- One pin for ten pivots in the lifting gear under and inside a floor scrubber.
- It passes through a pair of side plates or links whose outer faces are 51.8 mm apart, or a channel that measures 51.6 with washers.
- Holes: 8.1 mm in plates, 8.06 in plastic bushes, 8.2 or more in the pulley, blocks and spacers.
- In the middle sits an actuator eye or a cord pulley, 16 mm wide, a 30 mm block, or nothing.
- Worst load: a cord turned through 90 degrees with 500 N in it, so about 700 N on the pulley. The channel's walls carry the pin 22.7 mm either side of the middle.
- Slow swinging motion, dirty water.
- Must come out in the field with simple tools.
- 2,000 a year.

At 700 N the pin sees 350 x (22.7 - 4) = 6,500 N mm. On an 8 mm pin that is about 130 MPa. A 6 mm pin would see about 310, above the yield of annealed 303, so 8 mm it is.

Stainless 303 resists the dirty water and turns cleanly from bar. The shank is 7.99 mm, which runs in every hole listed.

A 12 mm head stops one end, and a groove 6 mm across takes a standard E-clip at the other. A technician pulls the clip and draws the pin out by its head. The groove starts 0.5 mm beyond the widest stack, so the clip never clamps the links. It also lies outside the loaded length, where its smaller section carries no bending. A 0.5 mm chamfer leads the pin through the bushes.

The part in CadQuery (millimetres):

```python
"""Cross pin."""

import cadquery as cq

FIT = 0.2                                     # side play between neighbouring parts on a pin
STEEL_PLATE = 4.76
PIN_D = 8
BUSH_FLANGE = 1
ARM_PIN_D = 12
ARM_TUBE_LONG = 44
ARM_BUSH_FLANGE = 2
CHEEK_X = ARM_TUBE_LONG / 2 + ARM_BUSH_FLANGE + FIT
BLOCK_WIDE, BLOCK_DEEP = 30, 24
INNER_X = BLOCK_WIDE / 2 + FIT                # hangers and coupler plates stand here, the links outside them
OUTER_X = INNER_X + STEEL_PLATE + BUSH_FLANGE + FIT
PIN_PLAY = 0.5
CLIPS = {PIN_D: (6, 0.8, 12, 0.7), ARM_PIN_D: (9, 1.3, 18.5, 1.1)}       # DIN 6799: the groove's diameter and width, the clip's diameter and thickness
PINS = {"Short pin": (PIN_D, BLOCK_DEEP + 2 * (FIT + STEEL_PLATE)), "Cross pin": (PIN_D, 2 * (OUTER_X + STEEL_PLATE)), "Hinge pin": (PIN_D, 2 * (INNER_X + STEEL_PLATE)),
        "Arm pin": (ARM_PIN_D, 2 * (CHEEK_X + STEEL_PLATE))}              # diameter, grip


def pin_profile(name):
    """A headed pin with a groove for its clip; the head bears at z = 0."""
    d, grip = PINS[name]
    r, head, root, groove, land = d / 2 - 0.005, d / 2 + 2, CLIPS[d][0] / 2, -grip - PIN_PLAY, -grip - PIN_PLAY - CLIPS[d][1]
    return [(0, 2.5), (head - 0.5, 2.5), (head, 2), (head, 0), (r, 0), (r, groove), (root, groove), (root, land), (r, land), (r, land - 1.5), (r - 0.5, land - 2), (0, land - 2)]


profile = pin_profile("Cross pin")

result = cq.Workplane("XZ").polyline(profile).close().revolve(360, (0, 0, 0), (0, 1, 0))
```
